The control electronics of a ball launcher need a housing, open toward the coach. A lid, 215 x 167 mm inside, drops over its rim and rests on four M5 posts, 10 mm thick and 111.5 mm long, at 99 and 73 mm from the middle. From the middle of the back: two M6 screws hold the housing to a plate, 52 mm above and below. One control board (72 x 104 mm, centred 20 mm up) and two power boards (56 x 88, centred 65 mm to each side and 28 up) need M3 standoffs at their corners, 4.5 mm from the edges. The lower wall takes three M20 connectors, 78 mm apart and 60 mm from the back, and a brake resistor on M4 studs 128 mm apart and 24 mm from the back. As the coach sees it, the back also takes a relay on an M5 screw, 48 mm left of the middle and 40 below it, and a fuse holder on an M4 stud, 95 mm left and 23 below. Power boards and resistor give off heat. People grip the housing. Dry halls, 100 a year.

The lid fixes the outline: 214 x 166 mm leaves 0.5 mm all round. I fold the box from one 1.5 mm DC01 blank. Its corners stay open, and the posts tie its back to the lid, which stiffens it against a grip. Steel also spreads heat from the power boards into the back.

The walls end 111.5 mm from the back's outer face, 1.5 mm below the tops of the posts. The lid therefore rests on four points and can't rock on an uneven folded edge.

All openings in the blank are laser-cut except the four post holes, which are drilled. The 4.2 mm holes take pressed-in standoffs, so the boards put no screw heads behind, where the mounting plate lies. One side wall has eight slots of 40 x 4 mm to let warm air out. The three connector holes are 20.3 mm, in the lower wall, so cables hang away from the coach.

The box is too large to tumble, so its cut edges are brushed to 0.3 mm before folding.

The part in CadQuery (millimetres):

```python
"""Console box, lying on its back: the origin is the middle of the back's outer face, +z points to the coach, +y up and +x to the coach's right."""

import cadquery as cq

CLEAR = {2.5: 2.9, 3: 3.4, 4: 4.5, 5: 5.5, 6: 6.6, 8: 9, 12: 13}  # clearance holes
SHEET, SHEET_R = 1.5, 1.5  # covers and guards: thickness, inner bend radius
EDGE_BREAK = 0.3  # cut edges of pieces that are too large to tumble are broken by brushing
CONSOLE = (214, 166, 113)
CONSOLE_SCREW_Y = (-52, 52)
WALL_SHORT = 1.5
CONSOLE_POSTS = [(i * 99, j * 73) for i in (-1, 1) for j in (-1, 1)]
CONSOLE_VENT, CONSOLE_VENTS_Y = (40, 4), [j * y for j in (-1, 1) for y in (30, 40, 50, 60)]  # in the wall at -x, on the coach's left
SOCKETS_X = (78, 0, -78)
SOCKETS_Z = 60
CONNECTOR_D = 20
STANDOFF_D = 4.2
BOARD_EDGE = 4.5
CONTROL_BOARD = (72, 104)
CONTROL_AT = (0, 20)
POWER_BOARD, POWER_AT = (56, 88), [(65, 28), (-65, 28)]
RELAY_AT, CONTROL_FUSE_AT, STUD = (-48, -40), (-95, -23), (4, 10)
RESISTOR_STUD_X = (-64, 64)
RESISTOR_Z = 24


def channel(plane, rims, width, height, run, t, r, edge):
    """A sheet channel on z = 0, open upward, with its cut edges broken on both faces."""
    x, bend = width / 2, r + t
    return (
        cq.Workplane(plane)
        .workplane(offset=-run / 2)
        .moveTo(-x, height)
        .lineTo(-x, bend)
        .tangentArcPoint((-x + bend, 0), relative=False)
        .lineTo(x - bend, 0)
        .tangentArcPoint((x, bend), relative=False)
        .lineTo(x, height)
        .lineTo(x - t, height)
        .lineTo(x - t, bend)
        .tangentArcPoint((x - bend, t), relative=False)
        .lineTo(-x + bend, t)
        .tangentArcPoint((-x + t, bend), relative=False)
        .lineTo(-x + t, height)
        .close()
        .extrude(run)
        .faces(f"{rims} or >Z")
        .edges()
        .filter(lambda e: e.Length() > t + 0.01)
        .chamfer(edge)
    )


def tray(width, length, height, t, r, edge):
    """A sheet tray on z = 0, open upward: its sides and ends rise to that height."""
    gap = 2 * (t + r)
    sides = channel("XZ", "|Y", width, height, length - gap, t, r, edge)
    ends = channel("YZ", "|X", length, height, width - gap, t, r, edge)
    return sides.union(ends)


def board_holes(size, at=(0, 0)):
    return [(at[0] + i * (size[0] / 2 - BOARD_EDGE), at[1] + j * (size[1] / 2 - BOARD_EDGE)) for i in (-1, 1) for j in (-1, 1)]


STANDOFFS_AT = board_holes(CONTROL_BOARD, CONTROL_AT) + [p for at in POWER_AT for p in board_holes(POWER_BOARD, at)]

wall = CONSOLE[2] - WALL_SHORT
back = cq.Workplane("XY")
lower_wall = cq.Workplane("XZ", origin=(0, -CONSOLE[1] / 2, 0))
left_wall = cq.Workplane("YZ", origin=(-CONSOLE[0] / 2, 0, 0))

part = tray(*CONSOLE[:2], wall, SHEET, SHEET_R, EDGE_BREAK)

for points, d in (
    (STANDOFFS_AT, STANDOFF_D),
    (CONSOLE_POSTS + [RELAY_AT], CLEAR[5]),
    ([(0, y) for y in CONSOLE_SCREW_Y], CLEAR[6]),
    ([CONTROL_FUSE_AT], STUD[0]),
):
    part = part.copyWorkplane(back).pushPoints(points).circle(d / 2).cutBlind(SHEET)

for points, d in (
    ([(x, SOCKETS_Z) for x in SOCKETS_X], CONNECTOR_D + 0.3),
    ([(x, RESISTOR_Z) for x in RESISTOR_STUD_X], STUD[0]),
):
    part = part.copyWorkplane(lower_wall).pushPoints(points).circle(d / 2).cutBlind(-SHEET)

part = (
    part.copyWorkplane(left_wall)
    .pushPoints([(y, wall / 2) for y in CONSOLE_VENTS_Y])
    .slot2D(*CONSOLE_VENT, angle=90)
    .cutBlind(SHEET)
)

# the vents' edges, on both faces of the wall
vents = cq.selectors.BoxSelector(
    (-CONSOLE[0] / 2 - 0.1, -65, wall / 2 - CONSOLE_VENT[0] / 2 - 1),
    (-CONSOLE[0] / 2 + SHEET + 0.1, 65, wall / 2 + CONSOLE_VENT[0] / 2 + 1),
    boundingbox=True,
)
part = part.edges(vents).edges("not |X").chamfer(EDGE_BREAK)

result = part
```
